We need the fixed rear wall of a water cabinet, between two doors that wrap round the rear corners. Datum: cabinet centre line and floor; outer face 285 mm behind centre; y runs to the left, seen from behind.

- Floor plate: top at z 82, 4 mm thick, edge notches 20.2 x 2 mm at y ±100.
- Doors: edges at y ±165. Hinge screws M4 at y ±142.5, z 138, 178, 1,082 and 1,122. Each door weighs 65 N, centred 210 mm from the hinge axis.
- Tube ports: M20 at y -140, -80 and -20, z 255.
- Mains inlet: body 27 x 47 mm at y 70, z 1,132; M3 screws 20 mm either side.
- Mains tray: underside z 1,085; 5 x 2 mm pegs at y ±100, z 1,086.
- Lid: foam strip 15 x 300 mm, seated at z 1,173.
- One M5 earth point facing each door, z 700.

Both bays need air from below the tray. Yearly number: 400.

Steel DC01, 2 mm thick, is laser cut and bent. The hinge load is small: 65 x 210 / 944 = 14 N of pull at the upper hinge. Stiffness over more than a metre of height matters more, so both sides are bent forward 20 mm.

The panel is 324 mm wide, which leaves 3 mm to each door edge. The side flanges carry the earth points at 700 mm, where a short wire reaches the door. A third flange at the top, 20 mm deep over its bend, gives the lid's foam a flat seat of 16 mm. The flanges stop 6 mm short of the upper corners, so the bends don't meet.

Two tabs, 20 mm wide, drop into the floor plate and locate the panel for welding. Two groups of ten slots, 3.5 x 40 mm, end at z 1,070, so they open into the wet bays and not into the mains tray. The inlet has a 28 x 48 mm cut-out.

The model, in build123d:

```python
"""Rear panel."""

from build123d import *

FRONT = 285
REAR = -FRONT
BASE_Z = 78
BASE_T = 4
FRAME_T = 2
FLANGE = 20
FLOOR = BASE_Z + BASE_T
BACK = REAR + FRAME_T
RELIEF = 6  # flanges stop so far short of a corner
EDGE_BREAK = 0.2  # on the cut edges of the outer panels
REAR_HALF = 162
PEG_HOLE = 5.6
TAB_W = 20
TAB_Y = 100
REAR_TOP = 1173
REAR_VENT_Z = 1050
TRAY_Z = 1085
CAP_Z = 1177
DOOR_Z = (85, CAP_Z - 2)
DOOR_EDGE = 165
DOOR_MID = sum(DOOR_Z) / 2
HINGE_SCREWS = (21, 20)
HINGE_Y = (REAR_HALF + DOOR_EDGE) / 2
HINGE_Z = (DOOR_MID - 472, DOOR_MID + 472)
CLINCH_HOLE = 5.4
STANDOFF_HOLE = 4.2
ELBOW_H = 22
LANE_Y = FRAME_T - ELBOW_H  # the plane of the plumbing
PORT_Y = (-140, -80, LANE_Y)
PORT_Z = 255
PORT_D = 20
INLET_Y, INLET_Z, INLET_CUT, INLET_SCREW = 70, 1132, (28, 48), 20
FLANGE_STUD = (REAR + 12, DOOR_MID + 70)
X = Vector(1, 0, 0)
Y = Vector(0, 1, 0)
TRAY_PEGS = [(s * TAB_Y, TRAY_Z + FRAME_T / 2) for s in (-1, 1)]
HINGE_HOLES = [z + s * HINGE_SCREWS[1] for z in HINGE_Z for s in (-1, 1)]
HINGE_NUTS = [(s * (HINGE_Y - HINGE_SCREWS[0]), z) for s in (-1, 1) for z in HINGE_HOLES]
INLET_SCREWS = [(INLET_Y + s * INLET_SCREW, INLET_Z) for s in (-1, 1)]


def rod(d, start, end):
    way = Vector(end) - Vector(start)
    return Solid.make_cylinder(d / 2, way.length, Plane(start, z_dir=way))


def block(low, high):
    return Solid.make_box(*(Vector(high) - Vector(low)), Plane(low))


def folded(plane, span, t, points, radii=None):
    """Bent sheet: its outer face runs through the points, with the metal on the left."""
    with BuildPart() as part:
        with BuildSketch(plane.offset(span[0])):
            with BuildLine():
                FilletPolyline(*points, radius=radii or 2 * t)
                offset(amount=t, side=Side.LEFT)
            make_face()
        extrude(amount=span[1] - span[0], dir=plane.z_dir)
    return part.part


def deburred(panel, edge, above=0, mouths=()):
    """Breaks the long cut edges on both faces, and the mouths of holes that a hand meets; the blank is brushed before it is bent."""
    rim = [e for e in panel.edges() if e.length > FLANGE + 1 and not e.is_closed and e.center().Z > above]
    return panel.chamfer(edge, None, [*rim, *mouths]) if edge else panel


def holes(plane, d, points, deep=4):
    return [rod(d, plane.from_local_coords((u, v, -deep)), plane.from_local_coords((u, v, deep))) for u, v in points]


def cut(*solids):
    add(list(solids), mode=Mode.SUBTRACT)


ACROSS = Plane((0, 0, 0), X, -Y)  # x and z, for the holes through both side flanges
edge = EDGE_BREAK

face = Plane.YZ.offset(REAR)
with BuildPart() as part:
    add(folded(Plane.XY, (FLOOR, REAR_TOP - RELIEF), FRAME_T, [(REAR + FLANGE, REAR_HALF), (REAR, REAR_HALF), (REAR, -REAR_HALF), (REAR + FLANGE, -REAR_HALF)]))
    add(folded(Plane.XZ, (RELIEF - REAR_HALF, REAR_HALF - RELIEF), FRAME_T, [(REAR + FLANGE, REAR_TOP), (REAR, REAR_TOP), (REAR, FLOOR)]))
    add([block((REAR, y - TAB_W / 2, BASE_Z), (BACK, y + TAB_W / 2, FLOOR)) for y in (-TAB_Y, TAB_Y)])
    cut(*holes(face, CLINCH_HOLE, HINGE_NUTS), *holes(ACROSS, 5, [FLANGE_STUD], REAR_HALF), *holes(face, PEG_HOLE, TRAY_PEGS),
        *holes(face, PORT_D + 0.5, [(y, PORT_Z) for y in PORT_Y]), *holes(face, STANDOFF_HOLE, INLET_SCREWS))
    with BuildSketch(face):  # power inlet, and vents that open into the wet bays, below the mains tray
        with Locations((INLET_Y, INLET_Z)):
            Rectangle(*INLET_CUT)
        with Locations((-80, REAR_VENT_Z), (80, REAR_VENT_Z)), GridLocations(10, 0, 10, 1):
            SlotOverall(40, 3.5, rotation=90)
    extrude(amount=FRAME_T, mode=Mode.SUBTRACT)

result = deburred(part.part, edge, FLOOR + 1)  # its foot is welded
```
